A lined brake disc has to turn with a motor shaft and still slide along it by itself. Please design the piece between them.

The shaft seat is 28.03 across, with a shoulder in front (our datum) and a keyway for an 8 by 7 by 45 key. The seat is 54.5 long, with room for a circlip behind the part. The disc has 24 inner teeth of module 2 with a pressure angle of 20 degrees, cut to give 0.25 of backlash on mating teeth of full thickness, and occupies 2.5 to 16.5 behind the shoulder. It moves a few tenths at each stroke and creeps forward as its linings wear.

The brake's magnet surrounds the rest. Its bore is 58 from 20.5 to 30.5 behind the shoulder, and 46 from there on.

The torque is 127 N m at most, in both directions. The space is dry, with some lining dust.

The key decides the length. At radius 14 the torque is 9,070 N. On a key of 45, with 37 of straight flank 3 high, that is 82 MPa. A hub only as long as its teeth, 25, would leave 17 of flank and 178 MPa, too much for a load that reverses. So the hub is 50 long.

The magnet's bore then sets the shape. The toothed part, 52 across, ends at 25, inside the wide recess. A neck of 42 runs on through the 46 bore with 2 of clearance all round. The neck lies just below the tooth roots, so the hob runs out freely over it.

The 25 of teeth leave the disc room to slide. I turn the hub from C45 bar, broach the keyway right through and hob the teeth. The bore of 28 is a press fit on the seat.

The model, in build123d:

```python
"""Brake hub. Its neck reaches into the yoke, to hold the long key."""

from math import acos, cos, degrees, pi, radians, sin, tan
from build123d import *

HUB_BORE = 28
KEY = (8, 7, 45)
HUB_KEY_DEPTH = 3.3
HUB_L = 50
HUB_TEETH_L = 25
HUB_NECK_D = 42
HUB_MODULE = 2
HUB_TEETH = 24


def polar(radius, angle):
    return radius * cos(radians(angle)), radius * sin(radians(angle))


def outline(points, plane=Plane.XY):
    """A closed outline; a third number rounds that corner."""
    with BuildSketch(plane) as sketch:
        Polygon(*[p[:2] for p in points], align=None)
        for p in points:
            if len(p) > 2:
                fillet(sketch.vertices().sort_by_distance((p[0], p[1], 0))[0], p[2])
    return sketch.sketch


def half_section(points):
    """The half section (radius, z) of a round piece."""
    return outline(points, Plane.XZ)


def tooth_flanks(module, teeth, radii, pressure=20, shift=0, thicker=0):
    """For each involute tooth its two flanks, as points at the given radii."""
    pitch_r, alpha = module * teeth / 2, radians(pressure)
    base_r = pitch_r * cos(alpha)
    half = (module * (pi / 2 + 2 * shift * tan(alpha)) + thicker) / (2 * pitch_r) + tan(alpha) - alpha
    rolls = [acos(min(base_r / r, 1)) for r in radii]
    spans = [degrees(half - tan(a) + a) for a in rolls]
    return [([polar(r, k * 360 / teeth - s) for r, s in zip(radii, spans)], [polar(r, k * 360 / teeth + s) for r, s in zip(radii, spans)][::-1]) for k in range(teeth)]


def toothed(flanks, z=0):
    with BuildSketch(Plane.XY.offset(z)) as sketch:
        with BuildLine():
            for (rising, falling), (following, _) in zip(flanks, flanks[1:] + flanks[:1]):
                ThreePointArc(*rising)
                Line(rising[-1], falling[0])
                ThreePointArc(*falling)
                Line(falling[-1], following[0])
        make_face()
    return sketch.sketch


pitch_r = HUB_MODULE * HUB_TEETH / 2
tip, bore, neck = pitch_r + HUB_MODULE, HUB_BORE / 2, HUB_NECK_D / 2
with BuildPart() as hub:
    extrude(toothed(tooth_flanks(HUB_MODULE, HUB_TEETH, (pitch_r - 1.25 * HUB_MODULE, pitch_r, tip + 0.2))), -HUB_L)
    revolve(half_section([(bore + 0.3, 0), (tip - 1, 0), (tip, -1), (tip, 1 - HUB_TEETH_L), (tip - 1, -HUB_TEETH_L), (neck, -HUB_TEETH_L), (neck, 0.5 - HUB_L), (neck - 0.5, -HUB_L),
                          (bore + 0.3, -HUB_L), (bore, 0.3 - HUB_L), (bore, -0.3)]), Axis.Z, mode=Mode.INTERSECT)
    Box(bore + HUB_KEY_DEPTH, KEY[0] + 0.02, HUB_L, align=(Align.MIN, Align.CENTER, Align.MAX), mode=Mode.SUBTRACT)

result = hub.part
```
